Two scissor blades, each 3 mm thick, meet at z = 0 and need a post to turn on. The front one has a round 8 mm hole and must turn freely. The rear one's hole is 8 mm with flats 6.5 mm apart, and the post must turn with it. An acetal washer, 8.4 × 16 × 1 mm, lies on the front blade and needs a smooth face to run against.

From behind comes an M4 × 5 screw with a 12 mm head. Its thread may stop up to 1.4 mm short of the head, and it must always be able to pull the blades together until no end play is left, new or worn. The blades pull along the post with about 80 N, and cutting bone puts 2,300 N across it at z = 0. It is washed often, touches food, shows on the front of a black product, and is needed 50,000 times a year.

Nothing on the post may stop the screw before the play is gone. So the post ends 0.5 mm short of the rear blade's back, and its round length stops 0.5 mm in front of z = 0, where the flats begin. A counterbore 4.2 mm wide and 1.5 mm deep puts the first thread 2 mm from the screw's head when new. That leaves 3 mm of engaged M4 thread.

The counterbore's depth allows for wear, which brings the head nearer the thread. After all 0.5 mm of take-up the first thread is still 1.5 mm from the head, clear of the 1.4 mm run-out. With a counterbore only 1 mm deep, the run-out could bind after 0.1 mm of wear, with play still left.

I make it from 304 stainless, cold headed with its cap and flats, then drilled, counterbored, tapped and blackened. Heading suits the volume and wastes little metal.

The round is 7.92 mm, for 0.08 mm of play, and the flats are 6.45 mm apart. That keeps 1.1 mm of wall beside the counterbore. About 32 mm² is left at z = 0, so 2,300 N makes 72 MPa. The cap is 16 mm across to cover the washer, and 3 mm high, with a low rim round its face. The blind hole stops inside it.

The model, in CadQuery:

```python
"""Pivot post."""

import math
import cadquery as cq

BLADE_T = 3
PIVOT_D, PIVOT_FLATS = 8, 6.5
CAP_D, CAP_H, RIM_W, RIM_H = 16, 3, 1.2, 0.3
PLAY, KEY_PLAY = 0.08, 0.05  # off the post's round and off its flats
SHORT = 0.5  # the post's round length and its end stop short, so neither stops the screw before the end play is gone
THREAD_D = 4
TAP_DRILL = 3.3
TAP_DEPTH = 5.8
DRILL_DEPTH = 7
RELIEF_D, RELIEF_DEPTH = 4.2, 1.5  # the thread's mouth clears the screw's run-out through all the take-up, new or worn
WASHER_T = 1
POST_D, POST_FLATS, POST_END = PIVOT_D - PLAY, PIVOT_FLATS - KEY_PLAY, SHORT - BLADE_T
CAP_Z = BLADE_T + WASHER_T
CAP_TOP = CAP_Z + CAP_H
POST_SECTION = [(0, POST_END, 0), (POST_D / 2, POST_END, 0.3), (POST_D / 2, CAP_Z, 0.2), (CAP_D / 2, CAP_Z, 0.3), (CAP_D / 2, CAP_TOP, 0.5),
                (CAP_D / 2 - RIM_W + RIM_H, CAP_TOP, 0), (CAP_D / 2 - RIM_W, CAP_TOP - RIM_H, 0), (0, CAP_TOP - RIM_H, 0)]


def tan(degrees):
    return math.tan(math.radians(degrees))


def rounded(corners):
    """A sketch from corners (x, y, radius)."""
    points = [c[:2] for c in corners]
    sketch = cq.Sketch().polygon(points + points[:1])
    for x, y, radius in corners:
        if radius:
            sketch = sketch.reset().vertices(cq.selectors.NearestToPointSelector((x, y, 0))).fillet(radius)
    return sketch.reset()


tapped, drilled = POST_END + TAP_DEPTH, POST_END + DRILL_DEPTH
post = cq.Workplane("XZ").placeSketch(rounded(POST_SECTION)).revolve(360, (0, 0, 0), (0, 1, 0))

# two flats key into the finger blade
flats = (
    cq.Workplane("XY", origin=(0, 0, SHORT))
    .pushPoints([(0, (POST_FLATS + CAP_D) / 2), (0, -(POST_FLATS + CAP_D) / 2)])
    .rect(CAP_D, CAP_D)
    .extrude(-BLADE_T)
)

# blind M4 hole
hole = (
    cq.Workplane("XZ")
    .polyline([(0, POST_END), (THREAD_D / 2, POST_END), (THREAD_D / 2, tapped), (TAP_DRILL / 2, tapped),
               (TAP_DRILL / 2, drilled), (0, drilled + TAP_DRILL / 2 / tan(59))])
    .close()
    .revolve(360, (0, 0, 0), (0, 1, 0))
)

# relief at its mouth
relief = cq.Workplane("XY", origin=(0, 0, POST_END)).circle(RELIEF_D / 2).extrude(RELIEF_DEPTH)

result = post.cut(flats).cut(hole).cut(relief)
```
